A plastic door on a delivery robot slides up and down, and this piece joins it to its guides. Origin: mid-width on the wheel line, level with the guide carriages; y runs to the rear. The door offers twelve M3 inserts facing rearward at y = −236: x = ±35 and ±105, z = −59, 104 and 267. Its inside corners have a 72 mm radius. Spacer blocks on the carriages end at x = ±189, with M4 threads at y = −56 and −30, z = ±11. Belt clamps are screwed on at y = −17, z = ±9. Between door and carriages, the way leads through slots 5.5 mm wide at x = ±190.5, y = −170, which are clear from z = −42 to 48. Guests pull the door's top edge, at z = 286, with 80 N. The drive pushes down with 20 N, the other moving parts weigh 1 kg, and a trapped hand may feel 50 N. 1,500 a year.

The hand limit comes first. After 20 N from the drive and 10 N of other parts, 20 N is left for this piece, about 2 kg. In 3 mm steel it would weigh 3.4 kg; in 5052 aluminium it weighs 1.2 kg.

It is one laser-cut strip. The corners are rolled to a 55 mm inside radius to follow the door, and the legs run back to the carriages. Through the slots the legs are 80 mm high and 3 mm thick.

The 80 N pull acts 286 mm above the carriages, so the door can't be left to carry it alone. In front the hoop grows into a closed frame that reaches all twelve inserts. The rolled corners make each side of the frame an angle about 60 mm deep, which resists the bending. Two windows with 24 mm corners remove weight where little force passes. Countersunk holes in the legs centre the hoop on its spacers.

The part in build123d (millimetres):

```python
"""Upper hoop. A closed frame behind the whole door, whose top edge guests pull and lean on."""

from build123d import *

HALF_W, HALF_L, CORNER = 202, 245, 75
CORNER_X, CORNER_Y = HALF_W - CORNER, HALF_L - CORNER
WALL = 3
SIDES = (1, -1)
JAMB_Y = -CORNER_Y
PANEL_TOP = 920
DOOR_INSET = {"lower": 16, "upper": 0}
DOOR_TRAVEL, DOOR_BOSS = 295, 6
HOOP_Z, HOOP_H, HOOP_T, HOOP_X = 357, 80, 3, {"lower": 182, "upper": 192}
DOOR_RIB_X, DOOR_RIB_Z, HOOP_RIM = (-105, -35, 35, 105), {"lower": (283, 420, 557), "upper": (593, 756, 919)}, 10
DOOR_SCREWS = {which: [(x, z) for x in DOOR_RIB_X for z in rows] for which, rows in DOOR_RIB_Z.items()}
RAIL_Y, SHUT_Z = {"lower": -148, "upper": -56}, {"lower": HOOP_Z, "upper": HOOP_Z + DOOR_TRAVEL}
BLOCK_HOLES = 20
GRIP_HOLES = [(39, z) for z in (-9, 9)]  # behind the rail
CARRIER_HOLES = [(i * BLOCK_HOLES / 2, j * BLOCK_HOLES / 2) for i in SIDES for j in SIDES]
SPACER_HOLES = [(u, v) for u in (0, 26) for v in (-11, 11)]
SUNK = {3: (3.2, 6.72), 4: (4.3, 8.96)}  # hole and head of ISO 10642 screws by thread
Y = (0, 1, 0)
ADD = Mode.ADD
CUT = Mode.SUBTRACT


def level(z):
    """Sketch in (x, y); extrudes upward."""
    return Plane.XY.offset(z)


def across(y):
    """Sketch in (x, z); extrudes toward the front."""
    return Plane.XZ.offset(-y)


def along(x):
    """Sketch in (y, z); extrudes toward +x."""
    return Plane.YZ.offset(x)


def rects(w, h, at=((0, 0),), r=0):
    with BuildSketch() as sketch, Locations(*at):
        RectangleRounded(w, h, r) if r else Rectangle(w, h)
    return sketch.sketch


def span(u0, u1, v0, v1, r=0):
    return rects(abs(u1 - u0), abs(v1 - v0), [((u0 + u1) / 2, (v0 + v1) / 2)], r)


def discs(d, at=((0, 0),)):
    with BuildSketch() as sketch, Locations(*at):
        Circle(d / 2)
    return sketch.sketch


def outline(*corners):
    """A polygon; a corner's third number is its radius."""
    points = [c[:2] for c in corners]
    turn = sum(a[0] * b[1] - a[1] * b[0] for a, b in zip(points, points[1:] + points[:1]))
    with BuildSketch() as sketch:
        Polygon(*(points if turn > 0 else points[::-1]), align=None)
        for u, v, r in (c for c in corners if len(c) == 3):
            fillet(sketch.vertices().sort_by_distance((u, v, 0))[0], r)
    return sketch.sketch


def both(*half):
    """The points of one half, then those of the mirrored half on the way back."""
    return [*half, *((-p[0], *p[1:]) for p in reversed(half))]


def folded(points, t, r):
    """The section of a sheet whose middle runs through the points, bent at the inside radius r."""
    line = [Vector(*p) for p in points]
    ways = [(b - a).normalized() for a, b in zip(line, line[1:])]
    flanks = {1: [], -1: []}
    for point, before, after in zip(line, ways[:1] + ways, ways + ways[-1:]):
        mitre = Vector(0, 0, 1).cross(before + after) * (t / 2 / (1 + before.dot(after)))
        turn = before.cross(after).Z
        for side, flank in flanks.items():
            corner = point + mitre * side
            flank.append((corner.X, corner.Y) + ((r if turn * side > 0 else r + t,) if abs(turn) > 1e-6 else ()))
    return outline(*flanks[1], *reversed(flanks[-1]))


def pad(plane, sketch, amount, mode=ADD):
    """Extrudes a sketch from a plane."""
    extrude(plane * sketch, amount, dir=plane.z_dir, mode=mode)


def drafted(plane, sketch, amount, angle=1, mode=ADD):
    """Extrudes a sketch from a plane, narrowing as it goes."""
    solids = [Solid.extrude_taper(face, (0, 0, abs(amount)), angle) for face in sketch.faces()]
    add([plane.location * (s if amount > 0 else s.mirror(Plane.XY)) for s in solids], mode=mode)


def holes(plane, d, at, depth):
    pad(plane, discs(d, at), depth, CUT)


def countersunk(plane, d, at, depth, sink=0):
    """Holes for countersunk screws whose heads end so far under the plane; the cones centre what they hold."""
    hole, head = SUNK[d]
    holes(plane, hole, at, -depth)
    drafted(plane, discs(head + 2 * sink, at), (d - head) / 2 - sink, 45, CUT)


def hoop_face(which):
    return DOOR_INSET[which] + WALL + DOOR_BOSS - HALF_L


def hoop_band(which, radius, foot, top):
    """A band inside a door; its legs reach through the jambs to carriages and belts."""
    x, rail = HOOP_X[which] - HOOP_T / 2, RAIL_Y[which]
    pad(level(foot), folded(both((x, rail + 46), (x, hoop_face(which) + HOOP_T / 2)), HOOP_T, radius), top - foot)
    holes(along(-200), 3.6, [(rail + y, z) for y, z in GRIP_HOLES], 400)
    d, pattern = (3, CARRIER_HOLES) if which == "lower" else (4, SPACER_HOLES)
    for s in SIDES:
        countersunk(Plane((s * HOOP_X[which], rail, 0), Y, (s, 0, 0)), d, pattern, HOOP_T)


def hoop_holes(which):
    holes(across(hoop_face(which)), 4, [(x, z - SHUT_Z[which]) for x, z in DOOR_SCREWS[which]], -HOOP_T)


low, middle, high = (z - SHUT_Z["upper"] for z in DOOR_RIB_Z["upper"])
face, edge, foot, top = across(hoop_face("upper")), DOOR_RIB_X[-1] - HOOP_RIM, low - HOOP_RIM, high + HOOP_RIM
with BuildPart() as hoop:
    hoop_band("upper", 55, foot, PANEL_TOP - SHUT_Z["upper"] - 6)
    pad(face, span(-CORNER_X, CORNER_X, middle, top, 8), -HOOP_T)
    for z0, z1, r in ((HOOP_H / 2, top + 20, 14), (foot - 20, -HOOP_H / 2, 5)):
        pad(along(-200), span(JAMB_Y - 3, HALF_L, z0, z1, r), 400, CUT)
    for z0, z1 in ((foot + 55, middle - 20), (middle + 20, top - 55)):
        pad(face, span(-edge, edge, z0, z1, 24), -HOOP_T, CUT)
    hoop_holes("upper")

result = hoop.part
```
